Four small motors in a robot vacuum cleaner, two for wheels and two for brushes, each need the same pinion on a knurled 2 mm steel shaft. It drives a moulded nylon gear of 56 teeth, module 0.5, 20° pressure angle, profile shift -0.35, at a centre distance of 16.5 mm and a ratio of 5.6:1. With the pinion's motor-side end as datum, the gear's teeth lie from 0.7 to 3.7 mm along the shaft. The hardest duty is at the wheels: 4 mN m for short moments, at about 6,600 rpm, in light grease. Yearly need: 400,000.

The ratio asks for ten teeth, and so few would be undercut at the root. A profile shift of +0.35 largely prevents that and balances the gear's -0.35, so the centre distance stays at 16.5 mm.

The shift also makes the tips sharp. With full height they would be 0.10 mm wide, so I top the teeth to 6.15 mm across, which leaves 0.27 mm for the melt to fill.

Acetal, injection moulded, runs well against nylon. The tooth force is 4 mN m over 2.5 mm, or 1.6 N; on 3 mm of face that is about 4 MPa at the root.

The bore is 1.96 mm, a press fit on the knurled shaft, with a lead-in at one end. About 1.07 mm of wall remains under the tooth gaps. The length of 4.5 mm covers the gear's face by 0.7 mm or more at each side, so small errors in pressing don't matter.

CAD program (build123d, mm):

```python
"""Pinion."""

import math
from build123d import *

RIB_DRAFT = 0.6
SIDES = (-1, 1)  # left, right
PINION = (0.5, 10, 0.35)
BACKLASH = 0.1
PINION_L = 4.5
WHEEL_MOTOR = (24.4, 30.8, 6.5, 1.7, 2, (8.5, 0), 2.5, 1.5, 4.2)
CUT = Mode.SUBTRACT


def slope(angle):
    return math.tan(math.radians(angle))


def polar(r, angle, about=(0, 0)):
    return about[0] + r * math.cos(math.radians(angle)), about[1] + r * math.sin(math.radians(angle))


def post(d, root, tip, draft=RIB_DRAFT, mode=Mode.ADD):
    """A round post or cored hole from its root to its tip, where it is d across."""
    plane = Plane((0, 0, root), x_dir=(1, 0, 0), z_dir=(0, 0, tip - root))
    high = abs(tip - root)
    add(Solid.make_cone(d / 2 + high * slope(draft), d / 2, high, plane) if draft else Solid.make_cylinder(d / 2, high, plane), mode=mode)


def bore(d, mouth, end, lead=0.3):
    """A parallel hole with a lead-in at its mouth."""
    post(d, mouth, end, 0, CUT)
    if lead:
        post(d, mouth, mouth + math.copysign(lead, end - mouth), 45, CUT)


def turned(points, mode=Mode.ADD):
    """A profile of (radius, z) points, revolved about z."""
    add(Solid.revolve(Face(Wire.make_polygon([(r, 0, z) for r, z in points])), 360, Axis.Z), mode=mode)


def teeth(module, count, shift):
    """Involute teeth, 20 degrees, with one tooth on +x."""
    pitch = module * count / 2
    base, root = pitch * math.cos(math.radians(20)), pitch - module * (1.25 - shift)
    tip = pitch + module * (shift + (0.8 if count < 17 else 1))  # pinions are topped
    involute = lambda r: math.tan(math.acos(base / r)) - math.acos(base / r)
    thick = module * (math.pi / 2 + 2 * shift * slope(20)) - BACKLASH / 2
    half = lambda r: math.degrees(thick / (2 * pitch) + involute(pitch) - involute(max(r, base)))
    start = max(root, base)
    radii = [start + (tip - start) * f for f in (0, 0.15, 0.45, 1)]
    edges, step = [], 360 / count
    for k in range(count):
        for s in SIDES:
            edges.append(Edge.make_spline([polar(r, k * step + s * half(r)) for r in radii]))
        edges.append(Edge.make_line(polar(tip, k * step - half(tip)), polar(tip, k * step + half(tip))))
        a, b = k * step + half(start), (k + 1) * step - half(start)
        if start - root > 0.05:
            edges.append(Edge.make_three_point_arc(polar(start, a), polar(root, (a + b) / 2), polar(start, b)))
        else:
            edges.append(Edge.make_line(polar(start, a), polar(start, b)))
    return Face(Wire(edges))


def rim_r(module, count, shift):
    """The inside of the rim that carries the teeth."""
    return module * (count / 2 + shift - 1.25) - 1.5


def toothed(gear, z0, z1, web=None):
    """Teeth from z0 to z1; web: the hub's radius, outside which both faces are cored out."""
    add(Solid.extrude(teeth(*gear), (0, 0, z1 - z0)).translate((0, 0, z0)))
    if web:
        rim = rim_r(*gear)
        for face, way in ((z0, 1), (z1, -1)):
            floor = face + way * (z1 - z0 - 1.7) / 2
            turned([(web, face), (web + 0.3, floor), (rim - 0.3, floor), (rim, face)], CUT)


with BuildPart() as pinion:
    toothed(PINION, 0, PINION_L)
    bore(WHEEL_MOTOR[4] - 0.04, 0, PINION_L, 0.2)

result = pinion.part
```
